This cover closes the front of an inspection robot's chassis between two corner pieces 434 mm apart, from the floor plate up to a 2 mm lid 110 mm above it, and frames the charging port. Measured from the floor plate's top, the middle of the nose and the cover's outer face, the floor has 4.5 mm holes 150 mm to either side and 14 mm behind the face; the lid has a 51 mm wide slot in the middle, along which a lidar slides out and which the cover must close; and the port's insulator, 83.2 x 25.2 mm with round ends, comes through 37 mm up, with M3 screws 46 mm to either side. The dock's push goes past the cover into the chassis, so it bears only itself and the port's light bezel, indoors. 100 covers are made a year.

A cover with no load to carry can be thin sheet: 1.5 mm DC01, laser cut, bent once and powder coated. The face is 433 mm long, which leaves 0.5 mm at each corner piece.

The 22 mm flange at the foot lies on the floor plate. Its 3.3 mm holes, 14 mm behind the face, let tapping screws bite from below, so no fixing shows. The face ends under the lid at 110 mm, except for a tongue 49.5 mm wide that rises 2 mm more and fills the lidar slot flush.

The port is an 84 x 26 mm slot, 0.4 mm clear of the insulator all round, with two 3.4 mm screw holes beside it. Every opening comes from the same laser cut, so the part needs no tool of its own.

The part in CadQuery (millimetres):

```python
"""Nose skirt."""

import cadquery as cq

CLEAR = {2: 2.4, 2.5: 2.9, 3: 3.4, 4: 4.5, 5: 5.5, 6: 6.6, 8: 9}
END_BAY = 217
SKIRT_Z = 66
LID_Z = 176
SLOT_Z = 178
SKIRT_T = 1.5
LID_T = SLOT_Z - LID_Z
LIDAR_WAY = 51  # a lidar slides out along this slot in the lid; a tongue of the end skirt closes it
CHARGE_Z, CHARGE_L, CHARGE_H = 103, 104, 38
CHARGE_SCREWS = [(-46, 0), (46, 0)]
END_SCREWS = (-150, 150)
SKIRT_FLANGE = 22

SKIRT_H = LID_Z - SKIRT_Z
port = True

# The section of a bent sheet: the bend has the inside radius SKIRT_T
part = (
    cq.Workplane("YZ")
    .moveTo(0, SKIRT_H + LID_T)
    .lineTo(0, 2 * SKIRT_T)
    .tangentArcPoint((2 * SKIRT_T, 0), relative=False)
    .lineTo(SKIRT_FLANGE, 0)
    .lineTo(SKIRT_FLANGE, SKIRT_T)
    .lineTo(2 * SKIRT_T, SKIRT_T)
    .tangentArcPoint((SKIRT_T, 2 * SKIRT_T), relative=False)
    .lineTo(SKIRT_T, SKIRT_H + LID_T)
    .close()
    .extrude(END_BAY - 0.5, both=True)
)

part = part.cut(
    cq.Workplane("XY", origin=(0, 0, SKIRT_H))
    .pushPoints([(side * (END_BAY + LIDAR_WAY - 1.5) / 2, 0) for side in (-1, 1)])
    .rect(END_BAY, 10)
    .extrude(LID_T)
)
part = part.cut(
    cq.Workplane("XY")
    .pushPoints([(x, 14) for x in END_SCREWS])
    .circle(3.3 / 2)
    .extrude(SKIRT_T)
)
if port:
    charge = cq.Workplane("XZ", origin=(0, 0, CHARGE_Z - SKIRT_Z))
    part = part.cut(charge.slot2D(CHARGE_L - 20, CHARGE_H - 12).extrude(-SKIRT_T))
    part = part.cut(charge.pushPoints(CHARGE_SCREWS).circle(CLEAR[3] / 2).extrude(-SKIRT_T))

result = part
```
